This beam carries the travelling carriage of a board-loading gantry. Positions are from midspan and mid-height.

- Rests on two supports, centred at ±2,200 and each 280 wide along the beam.
- The front face carries two rail seats, 2,960 long. Their outer edges are 258 apart.
- Moving load: 275 kg, its weight acting 167 in front of the front face. Sag under it at most 0.5 mm, twist at most 0.3 mrad.
- Nine cables and hoses run inside. They enter from below at +2,200 and leave at the rear at +80, mid-height, each time through an 80 mm grommet.
- Two switch leads enter from below at −1,183 and +1,262, through 16 mm grommets.
- M6 fixings: underneath for two switch brackets, at the rear for a cable tray and an earth lead.
- Indoors, wood dust. 40 a year.

The load hangs well in front of the beam, so torsion matters as much as bending, and the cables want a hollow section. A closed rectangular tube answers both. I take S235, 280 high by 180 deep with 8 mm walls. The height takes the 258 over the seats, though their outer 5 mm lie over the start of the tube's corner radius.

Sag is 2,700 x 4,400³ / (48 x 210,000 x 75 x 10⁶) = 0.3 mm. The lever to the tube's centre is 167 + 90 = 257, so the torque is 690 N m. Half of it goes each way and twists the tube by 0.12 mrad.

At 4,700 long, the tube covers both supports with 10 to spare at each end. It is sawn to length and drilled from jigs. The 8 mm wall holds eight turns of an M6 thread, so brackets, tray and earth lead screw straight into it without nuts inside. The cable holes are 80 and the lead holes 16, each through one wall only.

The part in CadQuery (millimetres):

```python
"""Bridge."""

import math
import cadquery as cq


def both(v):
    return (-v, v)


def grid(xs, ys):
    return [(x, y) for x in xs for y in ys]


def row(count, pitch):
    return [(k - (count - 1) / 2) * pitch for k in range(count)]


SPAN_X = 4400
PORTAL_TOP = 2400
TUBE_W, TUBE_D = 280, 180
BRIDGE_WALL = 8
CABLE_HOLE_D = 80
BRIDGE_L = 4700
SEAT_T = 20
SEAT_TOP = PORTAL_TOP + SEAT_T
BRIDGE_BOTTOM = SEAT_TOP + SEAT_T
BRIDGE_Z = BRIDGE_BOTTOM + TUBE_W / 2
SWITCH_BRACKET_XS = (-1145, 1283)
SWITCH_BRACKET_SCREWS = grid(both(100), [40])
SWITCH_XS = (-1183, 1262)
TRAY_T = 2
TRAY_X = -835
TRAY_SCREWS = grid(row(6, 310), [50])
BRIDGE_OUTLET_X = 80
LINK_PITCH = 62.5
CHAIN_FOOT = 30
CHAIN_HOLE = 45
TRAVERSE_TURNS = [0] * 13 + [30] * 6 + [0] * 11
TRAVERSE_CHAIN_HEIGHT = LINK_PITCH / math.tan(math.radians(max(TRAVERSE_TURNS) / 2))
ARM_X = -345
ARM_Z = 2746
TRAVERSE_CHAIN_AT = (ARM_X - CHAIN_HOLE + 2 * LINK_PITCH, 425, ARM_Z - CHAIN_FOOT - TRAVERSE_CHAIN_HEIGHT)
TRAY_Z = TRAVERSE_CHAIN_AT[2] - CHAIN_FOOT - TRAY_T
BRIDGE_EARTH = (BRIDGE_OUTLET_X + 110, 0)
SWITCH_TAPS = [(x + u, v - TUBE_D / 2) for x in SWITCH_BRACKET_XS for u, v in SWITCH_BRACKET_SCREWS]
SWITCH_LEAD_D, SWITCH_LEAD_HOLES = 16, [(x, 10) for x in SWITCH_XS]
TRAY_TAPS = [(TRAY_X + x, TRAY_Z + z - BRIDGE_Z) for x, z in TRAY_SCREWS]


def drill(face, points, d, depth):
    """Holes from the given points inward."""
    return face.pushPoints(points).circle(d / 2).extrude(depth)


def tube(length, w, h, wall, r):
    outer = cq.Workplane("XY").box(length, w, h).edges("|X").fillet(r)
    inner = cq.Workplane("XY").box(length, w - 2 * wall, h - 2 * wall).edges("|X").fillet(r - wall)
    return outer.cut(inner)


bottom = cq.Workplane("XY", origin=(0, 0, -TUBE_W / 2))
back = cq.Workplane("XZ", origin=(0, TUBE_D / 2, 0))

bridge = (
    tube(BRIDGE_L, TUBE_D, TUBE_W, BRIDGE_WALL, 2 * BRIDGE_WALL)
    .cut(drill(bottom, [(SPAN_X / 2, 0)], CABLE_HOLE_D, BRIDGE_WALL))
    .cut(drill(back, [(BRIDGE_OUTLET_X, 0)], CABLE_HOLE_D, BRIDGE_WALL))
    .cut(drill(bottom, SWITCH_LEAD_HOLES, SWITCH_LEAD_D, BRIDGE_WALL))
    .cut(drill(bottom, SWITCH_TAPS, 6, BRIDGE_WALL))
    .cut(drill(back, TRAY_TAPS + [BRIDGE_EARTH], 6, BRIDGE_WALL))
)

result = bridge
```
